Needed: the driven pulley for an alternator on a petrol mower.

The engine's pulley has a pitch diameter of 112 mm and turns at 3,000 rpm; the alternator wants 6,000. The belt is a cogged narrow V-belt, 9.7 mm wide at the top and 8 mm high, and its pitch line lies 2 mm below its top.

The alternator's shaft points down. Taking its shoulder as datum, the 17 mm seat runs down for 23 mm and an M10 thread follows, with a large washer, 30 mm across and 2.5 mm thick, and a nut. The key is 5 mm wide and 16 long, and stands 2 mm proud. The belt's middle must run 16 mm below the shoulder.

At full output the alternator takes 3.4 N m. Dust gets in, and the belt is retensioned now and then. 400 a year.

Halving the engine pulley gives a pitch diameter of 56 mm, and 60 mm outside.

A V-belt's flanks close in as it bends round a small pulley, so the groove is cut at 34 degrees. It is 11 mm deep, so that the 8 mm belt hangs on its flanks and never touches the floor.

The rim is 16 mm wide with the groove in its middle. An 8 mm boss, 32 mm across, reaches up to the shaft's shoulder and sets the belt's middle at 8 + 8 = 16 mm. Altogether the pulley is 24 mm long, 1 mm more than the seat, so the nut clamps the pulley and not the shaft's step. It does so through the large washer: the nut alone, 16 mm across flats, would find no seat round the 17 mm bore.

The torque puts 400 N on the key, about 18 MPa on its flank. Under the groove 8 mm of steel remains over the keyway.

It is turned from free-cutting bar, with bore and groove in one clamping so that the belt runs true at 6,000 rpm. The 5 mm keyway is then broached.

CAD program (FreeCAD, mm):

```python
"""Alternator pulley."""

import math
import FreeCAD as App
import Part
from FreeCAD import Vector

PULLEY_L = 24
PULLEY_RIM = 16
SMALL_PULLEY = 56
BELT_W = 9.7
BELT_UP = 2
GROOVE_DEPTH = 11
BELT_ANGLE, TIGHT_ANGLE, TIGHT_D = 38, 34, 80  # the groove is narrower on pulleys up to TIGHT_D
ALTERNATOR_SHAFT = 17


def tan(degrees):
    return math.tan(math.radians(degrees))


def turned(points):
    """The body of revolution about z of a profile of (radius, z)."""
    section = Part.makePolygon([Vector(r, 0, z) for r, z in points + points[:1]])
    return Part.Face(section).revolve(Vector(0, 0, 0), Vector(0, 0, 1), 360)


def keyway(bore, width, depth):
    return Part.makeBox(bore / 2 + depth, width, PULLEY_L, Vector(0, -width / 2, -PULLEY_L))


def pulley_sizes(pitch_d):
    """Outside radius, and the groove's half widths at its top and its floor."""
    angle = TIGHT_ANGLE if pitch_d <= TIGHT_D else BELT_ANGLE
    return pitch_d / 2 + BELT_UP, BELT_W / 2, BELT_W / 2 - GROOVE_DEPTH * tan(angle / 2)


def pulley(pitch_d, bore, boss_d, key_w, key_depth):
    """The rim's face lies on z = 0, and the boss points to -z. On the alternator it sits the other way up, with the shaft's shoulder at z = -PULLEY_L."""
    (r, top, floor), middle, b = pulley_sizes(pitch_d), -PULLEY_RIM / 2, bore / 2
    body = turned([(b, 0), (b, -PULLEY_L), (boss_d / 2, -PULLEY_L), (boss_d / 2, -PULLEY_RIM), (r, -PULLEY_RIM),
                   (r, middle - top), (r - GROOVE_DEPTH, middle - floor), (r - GROOVE_DEPTH, middle + floor), (r, middle + top), (r, 0)])
    return body.cut(keyway(bore, key_w, key_depth)).removeSplitter()


ALTERNATOR_PULLEY = (SMALL_PULLEY, ALTERNATOR_SHAFT, 32, 5, 2.3)

result = pulley(*ALTERNATOR_PULLEY)
Part.show(result)
```
